- Lies between a vacuum interrupter and the epoxy pole that is cast round it. Ceramic and epoxy shrink differently, and neither may crack the other.
- Datum: the interrupter's lower end face, heights upward (mm).
- Interrupter: 280 high. Ceramics 126 across from 20 to 260, thin steel lids 119.4 across at both ends.
- Below it: the flange of a plastic stem guide, 90 across and 3.5 thick. A 52 mm square collar runs on down from the flange into the epoxy.
- Above it: a 40 mm copper stem, by which alone the epoxy is to hold the interrupter.
- Outside: epoxy with an outer radius of 83 at its slimmest. It is the main insulation and should stay thick.
- 40.5 kV, 185 kV impulse; no air pockets.
- 1,800 a year.

- **What it must do:** give way between two hard materials, and leave the epoxy a grip on the stem only.
- **Process:** silicone, injected round the finished interrupter with its stem guide in place. It follows every step and seam, where a wrapped sheet would trap air.
- **Thickness:** 4 mm over the ceramics and both ends. The outside is a plain cylinder 134 mm across, so over the narrower lids the layer grows to 7.3 mm. The epoxy keeps 83 - 67 = 16 mm at its slimmest.
- **Cover:** it wraps ceramics, seams, lids and the guide's flange, 291.5 mm high in all. Any of these left bare would be gripped by the epoxy as it shrinks.
- **Openings:** a 40 mm round one above, where the stem passes into the epoxy, and a 52 mm square one below for the guide's collar.
- **Edges:** rounded 10 mm outside, because a sharp corner here would be a notch in the epoxy, where cracks start.

The part in CadQuery (millimetres):

```python
"""Cushion. z = 0 is the foot of the epoxy pole; the interrupter's lower end face, the brief's datum, is at z = 480."""

import cadquery as cq

ARM_Z = (415, 815)
CAVITY_TOP = 466
TERMINAL_FLAT = 17
BOTTLE_Z = 480
BOTTLE_D = 126
CERAMIC_LONG = 119
CUSHION = 4
LID, LID_HIGH, LID_BORE, LID_HOLE, MID_RING = 1.2, 20, 117, 40, 2
LID_R = LID_BORE / 2 + LID
BOTTLE_MID = BOTTLE_Z + LID_HIGH + CERAMIC_LONG + MID_RING / 2
BOTTLE_TOP = 2 * BOTTLE_MID - BOTTLE_Z
CERAMIC_Z = (BOTTLE_Z + LID_HIGH, BOTTLE_TOP - LID_HIGH)
SPUN_R = 3
STEM_GUIDE, GUIDE_COLLAR = (90, 3.5, 36), (52, 8, 2)  # flange: diameter, thickness; length; square collar: size, radius, wall
GUIDE_Z = BOTTLE_Z - STEM_GUIDE[1]


def collar_outline(inset=0):
    size, radius, _ = GUIDE_COLLAR
    return cq.Sketch().rect(size - 2 * inset, size - 2 * inset).vertices().fillet(radius - inset)


def guide_collar():
    """Solid, on the middle of the guide's flange."""
    flange = cq.Workplane("XY", origin=(0, 0, GUIDE_Z)).placeSketch(collar_outline(-3)).extrude(1)
    collar = (
        cq.Workplane("XY", origin=(0, 0, CAVITY_TOP))
        .placeSketch(
            collar_outline(0.2),
            collar_outline().moved(cq.Location(cq.Vector(0, 0, GUIDE_Z - CAVITY_TOP))),
        )
        .loft(ruled=True)
    )
    # the corner between the collar and the underside of the flange
    reach = GUIDE_COLLAR[0] / 2 + 1
    corner = cq.selectors.BoxSelector(
        (-reach, -reach, GUIDE_Z - 0.5), (reach, reach, GUIDE_Z + 0.5), boundingbox=True
    )
    return flange.union(collar).edges(corner).fillet(1)


def interrupter_blank():
    """The interrupter as the silicone meets it, with the guide's collar below and the fixed stem above."""
    stem_top = ARM_Z[1] - TERMINAL_FLAT
    flange, r, bend = STEM_GUIDE[0] / 2, BOTTLE_D / 2, SPUN_R + LID
    low, high = CERAMIC_Z
    return (
        cq.Workplane("XZ")
        .moveTo(0, GUIDE_Z)
        .lineTo(flange, GUIDE_Z)
        .lineTo(flange - 0.05, BOTTLE_Z)
        # lower lid
        .lineTo(LID_R - bend, BOTTLE_Z)
        .tangentArcPoint((LID_R, BOTTLE_Z + bend), relative=False)
        .lineTo(LID_R, low)
        # ceramic
        .lineTo(r - 0.5, low)
        .lineTo(r, low + 0.5)
        .lineTo(r, high - 0.5)
        .lineTo(r - 0.5, high)
        # upper lid
        .lineTo(LID_R, high)
        .lineTo(LID_R, BOTTLE_TOP - bend)
        .tangentArcPoint((LID_R - bend, BOTTLE_TOP), relative=False)
        .lineTo(LID_HOLE / 2, BOTTLE_TOP)
        # fixed stem
        .lineTo(LID_HOLE / 2, stem_top)
        .lineTo(0, stem_top)
        .close()
        .revolve(360, (0, 0, 0), (0, 1, 0))
        .union(guide_collar())
    )


low, high = GUIDE_Z - CUSHION, BOTTLE_TOP + CUSHION

result = (
    cq.Workplane("XY", origin=(0, 0, low))
    .circle(BOTTLE_D / 2 + CUSHION)
    .extrude(high - low)
    .edges("%CIRCLE")
    .fillet(10)
    .cut(interrupter_blank())
)
```
